- Holds a 620 g battery down and carries two electronic modules above it, inside a floating robot.
- Datum: battery centre. The part rests on four M3 pillars at (±40, ±45), 4 mm above the battery, with a soft pad between.
- Echo sounder, 55 g: M3 screws at (±32, -25). Radio, 40 g: M3 screws at (±32, 29). There's no reaching a nut from below.
- Leads cross it along X and must be tied down with 2.5 mm cable ties: three side by side, 7.5 wide in all, between the modules at Y 8.25; one of 4.5 along each outer side.
- A 3 mm screened lead comes up at Y -80 and turns in toward the sounder; it needs an anchor near Y -65. The battery's own lead rises at (22, -61) and must stay free.
- Knocks of 5 g. Ten a year.

Pillars at four corners and light modules ask for no more than a flat plate: 2 mm 5052, laser cut, 92 x 108, with 6 to 9 mm of metal outside the pillar centres. The battery loads it more than they do: at 5 g it pushes up with 0.62 x 9.81 x 5 = 30 N. Even if all of that bore midway along the 90 mm between pillars, it would bend the plate with 30 x 90 / 4 = 675 N mm. Across the signal leads' slots 84 mm of width is left, so the section is 84 x 2² / 6 = 56 mm³ and the stress 12 MPa; 5052-H32 yields at about 190. The pad can press harder than that: it is 44 x 90 and squeezed from 6 mm to 4, at which even a firm sponge pushes back with about 0.12 MPa, or 475 N. Spread along the 90 mm, this bends the plate with 475 x 90 / 8 = 5340 N mm, which is 95 MPa; with the knock on top it is 107, still well under yield.

The modules' screws need captive threads, so their holes are 4.2 for M3 clinch nuts pressed in from below. Pillar holes are 3.4.

Slots of 4 x 2 let the ties grip the plate itself. The three signal leads have a slot on each side of the bundle at X ±32. The outer leads run right along the edges, so each of their ties needs only one slot and goes round the edge. For the screened lead a 12 mm wide tongue reaches out to Y -70, with two slots in it; widening the whole plate would only cover the battery's lead.

The part in build123d (millimetres):

```python
"""Deck. Clamps the battery through its pad, and carries sounder, radio and the leads that run fore and aft. A supply lead's ties go round its edge.
X and Y count from the battery's centre; Z 0 is the deck's underside, 4 above the battery's top."""

from build123d import *

QUARTERS = [(-1, -1), (-1, 1), (1, -1), (1, 1)]
CLEAR = {2: 2.4, 3: 3.4, 4: 4.5, 5: 5.5, 6: 6.6}  # clearance holes, ISO 273 medium
CHAMFER = 0.5
CLINCH_HOLE = 4.2  # for M3 nuts and standoffs
POWER_D = 4.5
LEAD_D = 3.5
COAX_D = 3
PULSE_D = 2
TRAY_T = 2
PILLAR_X = 40
PILLAR_Y = 45
DECK = (92, 108)
DECK_R = 6
SOUNDER_Y = -25
SOUNDER_EARS = 64
RADIO_Y = 29
RADIO_EARS = 64
TIE_SLOT = (4, 2)
TIE_X, SIGNAL_Y = 32, 8.25  # the signal leads cross the deck between sounder and radio, a 4.5 mm supply lead along each edge
SUPPLY_Y = DECK[1] / 2 - POWER_D / 2
TONGUE_W, TONGUE_END, COAX_TIE_Y = 12, -70, -65  # a tongue of the deck holds the sounder's screened lead
SIGNAL_BUNDLE = (PULSE_D, PULSE_D, LEAD_D)


def corners(x, y):
    return [(sx * x, sy * y) for sx, sy in QUARTERS]


MODULE_HOLES = [(s * pitch / 2, y) for pitch, y in ((SOUNDER_EARS, SOUNDER_Y), (RADIO_EARS, RADIO_Y)) for s in (-1, 1)]
SIGNAL_TIES = [Pos(s * TIE_X, SIGNAL_Y) for s in (-1, 1)]
SUPPLY_TIES = [Location((sx * TIE_X, sy * SUPPLY_Y, 0), (0, 0, 90 - 90 * sy)) for sx, sy in QUARTERS]
COAX_TIE = Location((0, COAX_TIE_Y, 0), (0, 0, 90))

with BuildPart() as deck:
    with BuildSketch() as outline:
        RectangleRounded(*DECK, DECK_R)
        Rectangle(TONGUE_W, -TONGUE_END, align=(Align.CENTER, Align.MAX))
        fillet(outline.vertices().filter_by_position(Axis.X, -TONGUE_W, TONGUE_W), TRAY_T)
        for ties, width, sides in ((SIGNAL_TIES, sum(SIGNAL_BUNDLE), (-1, 1)), (SUPPLY_TIES, POWER_D, (-1,)), ([COAX_TIE], COAX_D, (-1, 1))):
            with Locations(*(tie * Pos(0, s * (width + TIE_SLOT[1]) / 2) for tie in ties for s in sides)):
                RectangleRounded(*TIE_SLOT, CHAMFER, mode=Mode.SUBTRACT)
    extrude(amount=TRAY_T)
    for holes, diameter in ((corners(PILLAR_X, PILLAR_Y), CLEAR[3]), (MODULE_HOLES, CLINCH_HOLE)):
        with Locations(*holes):
            Hole(diameter / 2)

result = deck.part
```
